Between a 2 kg cinema camera and the metal cradle that carries it on a drone, something must stop the camera swivelling about its single screw while it presses down with up to 80 N; 300 are needed a year. Measured forward from the cradle's tilt axis, the screw can sit at 20, 34 or 48 mm on the centre line; it stands 6 mm above the cradle, 4.5 mm of which must enter the camera, and its retaining clip, 11 mm across, stands 0.9 mm proud. On each side of the centre line the cradle has openings 12.5 to 21.5 mm out, between 27 and 80 mm forward, and 8 to 32 mm out, between 6 and 25 mm forward. Further openings begin 86 mm forward beside the centre line, and outside a line that runs from 16 mm out at 86 mm forward to 29 mm out at 77 mm, then straight back to 56 mm; the cradle ends 6 mm behind the axis.

The screw leaves 6 - 4.5 = 1.5 mm, so that is the thickness. Chloroprene rubber grips both metal faces and is cut from self-adhesive sheet on a die, rim and openings together.

A grip far from the screw resists swivelling best, so the pad runs from 84.5 mm ahead of the tilt axis to 5 mm behind it and is up to 57 mm wide. It therefore bears ahead of and behind the screw in all three places.

A slot 13 mm wide along the centre line, from 13.5 to 54.5 mm forward, clears the 11 mm clip wherever the screw sits, and the clip stays below the pad's top. Two windows match the cradle's long openings, and the pad narrows to 16 mm between the rear ones, so the rubber lies on metal.

CAD program (build123d, mm):

```python
"""Camera pad. Follows the cradle's ribs and bears ahead of and behind all three holes; its slot leaves room for the camera screw's clip.
Forward is -y, with y = 0 above the tilt axis; z = 0 is the cradle's top face."""

import math
from build123d import *

CUTTER_R = 1.1  # a window's corner radius unless another is given, as it is for this pad
CAMERA_U, SPARE_U = -48, (-34, -20)
CAMERA_PAD_T, CAMERA_PAD_SLOT = 1.5, 13  # the pad's thickness and its slot's width


def outline(nodes):
    """A face inside nodes that run anticlockwise: corners (x, y, fillet radius) and lobes, joined by tangents."""
    centres, radii = [Vector(n[0], n[1]) for n in nodes], [max(-n[2], 0) for n in nodes]
    ways = []
    for k, centre in enumerate(centres):
        span = centres[(k + 1) % len(nodes)] - centre
        lean = math.asin((radii[k] - radii[(k + 1) % len(nodes)]) / span.length)
        ways.append(span.normalized().rotate(Axis.Z, math.degrees(lean)))
    turns = []
    for k, (centre, node) in enumerate(zip(centres, nodes)):
        a, b, r = ways[k - 1], ways[k], node[2]
        turn = math.degrees(math.atan2(a.cross(b).Z, a.dot(b)))
        if r < 0:
            turns.append([centre - a.rotate(Axis.Z, t - 90) * r for t in (0, turn % 360 / 2, turn % 360)])
        else:
            half = math.radians(abs(turn)) / 2
            reach, sag = r * math.tan(half), r / math.cos(half) - r
            turns.append([centre - a * reach, centre + (b - a).normalized() * sag, centre + b * reach])
    edges = []
    for before, (start, middle, end) in zip(turns[-1:] + turns, turns):
        edges.append(Edge.make_line(before[2], start))
        if (end - start).length > 1e-6:
            edges.append(Edge.make_three_point_arc(start, middle, end))
    return Face(Wire(edges))


def window(corners, r=CUTTER_R):
    return outline([(*c, r) for c in corners])


def both_sides(half):
    """The nodes of the +x half, from nose to tail, and their twins."""
    return half + [(-n[0], *n[1:]) for n in reversed(half)]


def twins(corners):
    return [corners, [(-x, y) for x, y in reversed(corners)]]


CRADLE_SLOT, CRADLE_SLOT_R = [(12.5, -80), (21.5, -74), (21.5, -34), (12.5, -27)], 1.5
CAMERA_PAD = [(14, -84.5, 3), (28.5, -76, 3), (28.5, -27, 2), (8, -18.5, 1.5), (8, -5.5, 1.5), (27, -7, 2), (27, 5, 2)]
KEEPER_WINDOW = [(CAMERA_PAD_SLOT / 2, u + s * CAMERA_PAD_SLOT / 2, 6) for u, s in ((CAMERA_U, -1), (SPARE_U[-1], 1))]

with BuildPart() as pad:
    with BuildSketch():
        add(outline(both_sides(CAMERA_PAD)))
        add(outline(both_sides(KEEPER_WINDOW)), mode=Mode.SUBTRACT)
        for corners in twins(CRADLE_SLOT):
            add(window(corners, CRADLE_SLOT_R), mode=Mode.SUBTRACT)
    extrude(amount=CAMERA_PAD_T)

result = pad.part
```
